We need 50 posts a year to carry the tool changer of a machining centre on a welded S355 support, with 86 mm between the support's top plate and the changer's pad. Measured from the post's middle, with x along the spindle, two 12 mm upright plates run under the top plate with their outer faces at x = ±30 mm; the pad measures 160 mm in x and 150 mm in y, its screws at x = ±58, y = ±50 mm go in from below with 24 mm washers, two 10 mm dowels at y = ±45 mm stand 3 mm out of its underside, and a cable tray begins at y = 68 mm. The loaded changer weighs about 550 kg and tips the post mainly along y, with about 1.1 kN m, both by estimate; the pad's top is milled after the post is in place, and chips and coolant mist reach everything.

The post must bridge 86 mm, resist a moment along y and leave the pad's screws and dowels free. I saw it from 120 × 60 × 8 mm hollow section in S355, which welds to the plates of the same steel, and paint it with the finished support.

The 120 mm side lies along y, where most of the moment acts: 1.1 kN m / 66 cm³ = 17 MPa. The 60 mm side brings the outer faces flush with the upright plates. The two long walls, 8 mm thick, then stand wholly over the 12 mm plates, and the load hardly bends the top plate between them.

The washers begin 46 mm from the middle, so 16 mm stays free beside the post. A solid block would meet the dowels' ends. The section is 104 mm long inside, and the dowels reach 50 mm from the middle, so they clear the end walls by 2 mm. Sawn ends are good enough, because the pad's top is milled afterwards.

The part in OpenSCAD (millimetres):

```openscad
// Tie post.

$fn = 96;

AXIS = 645;  // height of disc axis, arm shaft and spindle
BOX_Z = [-142, 278];
TIE_TOP = 395;
BEAM_W = 60;
PAD_T = 22;
TIE_POST = [120, 8];
PAD_Z = AXIS + BOX_Z[0] - PAD_T;

long = TIE_POST[0];
wall = TIE_POST[1];
eps = 0.01;

// A centred rectangle with rounded corners.
module rounded_rect(size, radius) {
    offset(r = radius)
        offset(delta = -radius)
            square(size, center = true);
}

module post() {
    height = PAD_Z - TIE_TOP;
    difference() {
        linear_extrude(height)
            rounded_rect([BEAM_W, long], 2 * wall);
        translate([0, 0, -eps])
            linear_extrude(height + 2 * eps)
                rounded_rect([BEAM_W - 2 * wall, long - 2 * wall], wall);
    }
}

post();
```
